Design the control surface for the right wing of a foam model jet, 5,000 a year. It swings 22° each way about a line on the wing's upper face. The wing's opening starts 0.5 mm inboard of that line's inner end and is 271 mm long; its inner end is square to the line, and its outer end leans 12° outward toward the rear. Its front face stands 0.7 mm ahead of the line and leans 3° forward toward the underside. The wing is 12 mm thick at the inner end of the line and 9 mm at the outer, and runs out to 3 mm about 38 mm behind it.

A hinge film, 260 × 18 mm, is bonded to the upper face, half of it on this piece. A bought carbon strip, 250 × 3 × 1 mm, stands on edge 12 mm behind the line. A control horn sits on the underside 84 mm out: a foot 13 × 16 mm and 1.3 mm thick from 7 mm aft, a root 2 × 11 mm from 9 mm aft, 3.4 mm deep, and a cross rib 34 × 1.3 mm at 15 mm aft, 3 mm deep. A stalled servo turns it with up to 0.46 N m.

The surface has to continue the wing's section, so it takes the same upper and lower faces and the same moulded bead foam, which fills the 3 mm trailing edge. It is 268 mm long at the hinge, which leaves about 1.3 mm at each end. The ends follow the opening: the inner one square to the hinge, the outer one leaning.

With the hinge on the upper face, the lower front edge would strike the wing on a downward swing. The nose is therefore cut back at 21° from 1.5 mm below the hinge plane; with the 1.4 mm gap and the lean of the wing's own face this clears 22°.

A slit opens to the upper face for the carbon strip, which stiffens the foam lengthwise. The film lies in a shallow land ahead of the slit. On the underside, a recess takes the horn's foot, and two crossed slots take its root and rib, so the servo's push reaches the foam through walls as well as glue.

CAD program (CadQuery, mm):

```python
"""Right elevon, where it sits in the wing: x out to the right tip, y aft from the wing's nose, z down toward the belly.
The brief's line is the x axis of HINGE, from its inner end: u runs out along it, v aft and w down."""

import cadquery as cq
from math import hypot, radians, sqrt, tan

BELLY, BACK = 1, -1  # the two faces of the wing
FOAM_DRAFT = 3
GLUE = 0.1  # glue line
CLEAR = 32  # how far a pocket's tool reaches past its mouth
SPAN, LENGTH = 1019, 383
LE_SWEEP, LE_APEX = 29.25, -7.5  # the leading edges meet ahead of the rounded nose
TE_SWEEP = 12
LE_Z, LE_DIHEDRAL = 0.5, 0.45
TE_Z, TE_DIHEDRAL = 7.2, 1.4  # more than at the leading edge: washout
FLAT_Z, FLAT_DIHEDRAL = 15.5, 1.9  # the flat underside
TE_THICK = 3  # the least that beads fill
ROOT_X = 100
ROOT_CREST, TIP_CREST = -14.5, -11.5  # top of the aerofoil
BELLY_NOSE, BACK_NOSE = 0.27, 0.32  # share of the chord over which each face rises
EASE = 0.15  # how gently each face turns toward the trailing edge
REFLEX_START = 62  # ahead of the trailing edge
RIB_STEPS = (0.005, 0.02, 0.045, 0.08, 0.13, 0.2, 0.29, 0.4, 0.53, 0.66, 0.79, 0.9, 1)  # from the nose to the hinge
FAN_X = 443
STRIP_T = 1
ELEVON_STRIP_U, ELEVON_STRIP_V, ELEVON_STRIP_W, ELEVON_STRIP_H = (8, 258), 12, 1.3, 3
ELEVON_X, ELEVON_CHORD, ELEVON_GAP = (131.5, 395.5), 38.5, 1.6  # x of the middle of each gap
HINGE_GAP, HINGE_SUNK, HINGE_LAND, HINGE_BEVEL = 1.4, 0.3, 1.5, 21
FILM_U = (4, 264)
FILM_W = 18
FILM_T = 0.075
FILM_TILT = 5.5
HORN_U = 84.3
HORN_T = 2
FOOT_V, FOOT_W, FOOT_T = (7, 23), 13, 1.3
HORN_ROOT_V, HORN_ROOT_DEEP = (9, 20), 3.4
CROSS_RIB_V, CROSS_RIB_L, CROSS_RIB_T, CROSS_RIB_DEEP = 15, 34, 1.3, 3


def slope(angle):
    return tan(radians(angle))


def middle(pair):
    return (pair[0] + pair[1]) / 2


def length(pair):
    return pair[1] - pair[0]


def leading_edge(x):
    return LE_APEX + x * slope(LE_SWEEP), LE_Z - x * slope(LE_DIHEDRAL)


def trailing_edge(x):
    """Its corner on the belly side."""
    return LENGTH - (SPAN / 2 - x) * slope(TE_SWEEP), TE_Z - x * slope(TE_DIHEDRAL)


def underside(x):
    return FLAT_Z - x * slope(FLAT_DIHEDRAL)


def contour(y, front, rear, crown, nose, until):
    """Height of a face that rises from its front point to a crown, stays there, and runs out to its rear point."""
    rise = sqrt(1 - (1 - min((y - front[0]) / nose, 1)) ** 2)
    fall = (hypot(max(y - until, 0) / (rear[0] - until), EASE) - EASE) / (hypot(1, EASE) - EASE)
    return front[1] + (crown - front[1]) * rise + (rear[1] - crown) * fall


def rib_z(x, y, face):
    """Height of the belly or the back at the rib x."""
    front, rear = leading_edge(x), trailing_edge(x)
    le, te = front[0], rear[0]
    if face == BELLY:
        return contour(y, front, rear, underside(x), BELLY_NOSE * (te - le), te - REFLEX_START)
    rear, nose = (te, rear[1] - TE_THICK), BACK_NOSE * (te - le)
    crest = ROOT_CREST + (TIP_CREST - ROOT_CREST) * (x - ROOT_X) / (FAN_X - ROOT_X)
    return contour(y, front, rear, crest, nose, le + nose)


def panel_z(x, y, face):
    """Height of the belly or the back on the straight panel between its two ribs."""
    hinge = trailing_edge(x)[0] - ELEVON_CHORD
    share = min((y - leading_edge(x)[0]) / (hinge - leading_edge(x)[0]), 1)
    ends = []
    for rib_x in (ROOT_X, FAN_X):
        le, te = leading_edge(rib_x)[0], trailing_edge(rib_x)[0]
        ends.append(rib_z(rib_x, le + share * (te - ELEVON_CHORD - le) + max(y - hinge, 0), face))
    return ends[0] + length(ends) * (x - ROOT_X) / (FAN_X - ROOT_X)


def closed_curve(points):
    """One smooth curve through the points, closed by a line."""
    points = [cq.Vector(*p) for p in points]
    curve = cq.Edge.makeSpline(points, parameters=list(range(len(points))))
    return cq.Wire.assembleEdges([curve, cq.Edge.makeLine(points[-1], points[0])])


def rib(x):
    """The aerofoil at x."""
    (le, le_z), (te, _) = leading_edge(x), trailing_edge(x)
    ys = [le + step * (te - ELEVON_CHORD - le) for step in RIB_STEPS] + [te - ELEVON_CHORD * k / 3 for k in (2, 1, 0)]
    belly, back = ([(x, y, rib_z(x, y, face)) for y in ys] for face in (BELLY, BACK))
    return closed_curve([*belly[::-1], (x, le, le_z), *back])


def panel():
    return cq.Workplane(obj=cq.Solid.makeLoft([rib(ROOT_X), rib(FAN_X)], True))


def along(a, b):
    """The plane at a whose x points to b and whose z is as near to the belly's as can be."""
    run = (b - a).normalized()
    return cq.Plane(a, run, run.cross(cq.Vector(0, 0, 1).cross(run)))


def on_back(x, y, sunk):
    return cq.Vector(x, y, panel_z(x, y, BACK) + sunk)


HINGE = along(*(on_back(x, trailing_edge(x)[0] - ELEVON_CHORD, HINGE_SUNK) for x in ELEVON_X))


def on_hinge(u, v, w):
    return HINGE.toWorldCoords((u, v, w))


def hinge_plane(u, v, w):
    """The plane at a point of the hinge's frame, parallel to the hinge's."""
    return cq.Plane(on_hinge(u, v, w), HINGE.xDir, HINGE.zDir)


def belly_w(u, v):
    """Height of the underside over the hinge's plane."""
    p = on_hinge(u, v, 10)
    return HINGE.toLocalCoords(cq.Vector(p.x, p.y, panel_z(p.x, p.y, BELLY))).z


FILM = hinge_plane(middle(FILM_U), 0, 0).rotated((FILM_TILT, 0, 0))


def horn_skin(v):
    """Height of the elevon's underside along the horn's foot."""
    ends = [belly_w(HORN_U, end) for end in FOOT_V]
    return ends[0] + length(ends) * (v - FOOT_V[0]) / length(FOOT_V)


def pocket(floor, long, wide, reach):
    """The tool for a drafted pocket, centred on the plane of its floor."""
    grow = 2 * reach * slope(FOAM_DRAFT)
    return (
        cq.Workplane(floor)
        .rect(long, wide)
        .workplane(offset=reach)
        .rect(long + grow, wide + grow)
        .loft(ruled=True)
    )


def strip_slit():
    """The slit from the back for a carbon strip that stands on edge."""
    origin = on_hinge(middle(ELEVON_STRIP_U), ELEVON_STRIP_V, ELEVON_STRIP_W + ELEVON_STRIP_H)
    floor = cq.Plane(origin, HINGE.xDir, HINGE.zDir * -1)
    return pocket(floor, length(ELEVON_STRIP_U) + 2, STRIP_T + GLUE, ELEVON_STRIP_H + CLEAR / 4)


def film_land():
    return cq.Workplane(FILM).workplane(offset=FILM_T / 2).rect(length(FILM_U) + 1, FILM_W + 1).extrude(-3)


def elevon_plan(gap):
    """The elevon seen from the belly: its inner end is square to the hinge, its outer end lies fore and aft."""
    inner, outer = [(gap, v) for v in (-5, 50)], []
    for _, v in inner:
        outer.append(((ELEVON_X[1] - gap - HINGE.origin.x - v * HINGE.yDir.x) / HINGE.xDir.x, v))
    return [inner[0], *outer, inner[1]]


def horn_pockets():
    """In the elevon: the foot's recess, and slots for the horn's root and cross rib."""
    front, rear = (on_hinge(HORN_U, v, horn_skin(v) - FOOT_T - GLUE) for v in FOOT_V)
    foot = cq.Plane((front + rear) * 0.5, HINGE.xDir, HINGE.xDir.cross(rear - front))
    root_v = middle(HORN_ROOT_V)
    root = hinge_plane(HORN_U, root_v, horn_skin(root_v) - HORN_ROOT_DEEP)
    cross_rib = hinge_plane(HORN_U, CROSS_RIB_V, horn_skin(CROSS_RIB_V) - CROSS_RIB_DEEP)
    return [
        pocket(foot, FOOT_W + 2 * GLUE, length(FOOT_V) + 0.6, 4),
        pocket(root, HORN_T + GLUE, length(HORN_ROOT_V) + GLUE, 7),
        pocket(cross_rib, CROSS_RIB_L + 2 * GLUE, CROSS_RIB_T + GLUE, 6),
    ]


def make_right_elevon():
    nose, high = HINGE_GAP / 2, 20
    section = [
        (nose, -3),
        (50, -3),
        (50, high),
        (nose + (high - HINGE_LAND) * slope(HINGE_BEVEL), high),
        (nose, HINGE_LAND),
    ]
    plan = (
        cq.Workplane(hinge_plane(0, 0, -2))
        .polyline(elevon_plan(ELEVON_GAP / 2))
        .close()
        .extrude(high, taper=1)
    )
    blank = (
        cq.Workplane(cq.Plane(HINGE.origin, HINGE.yDir, HINGE.xDir))
        .polyline(section)
        .close()
        .extrude(SPAN / 3)
        .intersect(plan)
    )
    elevon = panel().intersect(blank).cut(film_land()).cut(strip_slit())
    for tool in horn_pockets():
        elevon = elevon.cut(tool)
    return elevon


result = make_right_elevon()
```
